Each suction pad of a vacuum lifter must slide along its crossbeam and stay where the operator puts it. This part is the carriage.

Requirements, from the centre of the crossbeam's section, x along it, z up:
- Crossbeam 40 wide (y), 60 high, corners R6; about 1 mm of sliding play a side, none once locked.
- A pad holder, 30 wide, 60 high and 90 long, is welded to the -y side. Its centre is at y -40, z -41.
- An M10 clamp lever with 20 mm of thread, in a weld nut 17 across flats, does the locking. It must stay clear of the holder.
- Load: 140 N downward at y -40.
- Every millimetre of length along x costs travel at the crossbeam's ends.
- Damp, dusty halls.
- Quantity: 390 a year; 30 of them carry no holder and serve as stop sleeves on a crossbeam.

The travel asks for a short carriage and the clamp for a strong one. A 50 mm length of 50 × 70 × 4 tube meets both. Its 42 × 62 bore gives the 1 mm of play, and its flat side takes the holder's weld. The tube must be bought with its inner seam scarfed, and the bore gauged after plating: a raised seam would use up the play and jam the saddle.

The clamp goes on the lower corner of the +y side, away from the holder. Tightening it draws the saddle down and toward +y, so the roof and the -y wall bear on the crossbeam. The pad's weight pulls the roof down the same way. The offset load adds only 140 N × 40 mm = 5.6 N·m of twist.

The nut needs a seat, so I mill a flat 24 mm long and 3 mm deep across the corner and drill it 11 mm. That leaves 13 mm of untouched corner at each end of the saddle. The crest under the flat is down to 1 mm, which is why the tube is S355. The usual M10 weld nut has a 12.5 mm pilot, 1.5 mm too big for that hole. A hole to suit it would take the flat's whole width, 12.6 mm, and leave the nut no land at its sides. So I keep the 11 mm hole and have each nut's pilot faced off flush before welding. A screw through the nut then centres it by eye, with 0.5 mm all round in the hole.

Sawing, one milled corner, one hole and a faced nut need no special tooling. Zinc plating follows the welding.

The model, in build123d:

```python
"""Pad saddle."""

import math
from build123d import *

SADDLE = (50, 70, 4, 8)
CLAMP_HOLE = 11  # clears the M10 screw; the weld nut's 12.5 pilot is faced off
NUT_FLAT, NUT_FLAT_DEPTH = 24, 3  # milled across the saddle's corner, under its nut
SADDLE_LENGTH = 50
ROOT2 = math.sqrt(2)
LOW = (Align.CENTER, Align.CENTER, Align.MIN)
CUT = Mode.SUBTRACT


def tube_section(width, height, wall, radius, plane=Plane.XY):
    with BuildSketch(plane) as section:
        RectangleRounded(width, height, radius)
        RectangleRounded(width - 2 * wall, height - 2 * wall, radius - wall, mode=CUT)
    return section.sketch


def rod(d, start, end, mode=Mode.ADD):
    way = Vector(end) - Vector(start)
    with Locations(Plane(origin=start, z_dir=way)):
        Cylinder(d / 2, way.length, align=LOW, mode=mode)


def bore(d, start, end):
    rod(d, start, end, CUT)


def crest(tube):
    """How far the crest of a tube's corner lies from the two middle planes."""
    return [size / 2 - tube[3] * (1 - 1 / ROOT2) for size in tube[:2]]


def clamp_seat(sleeve, across, up, along=0.0):
    """The flat on a corner on which a weld nut sits, z outward. The saddle lies along x; the last line is for a tube along y, and is not used here."""
    a, b = crest(sleeve)
    if sleeve == SADDLE:
        return Plane((along, across * a, up * b), (1, 0, 0), (0, across, up)).offset(-NUT_FLAT_DEPTH)
    return Plane((across * a, along, up * b), (0, 1, 0), (across, 0, up)).offset(-NUT_FLAT_DEPTH)


def clamp_hole(seat):
    with Locations(seat):
        Box(NUT_FLAT, NUT_FLAT, 2 * NUT_FLAT_DEPTH, align=LOW, mode=CUT)
    bore(CLAMP_HOLE, seat.origin, seat.origin - seat.z_dir * 11)


PAD_SEAT = clamp_seat(SADDLE, 1, -1)

with BuildPart() as saddle:
    extrude(tube_section(*SADDLE, Plane.YZ), SADDLE_LENGTH / 2, both=True)
    clamp_hole(PAD_SEAT)

result = saddle.part
```
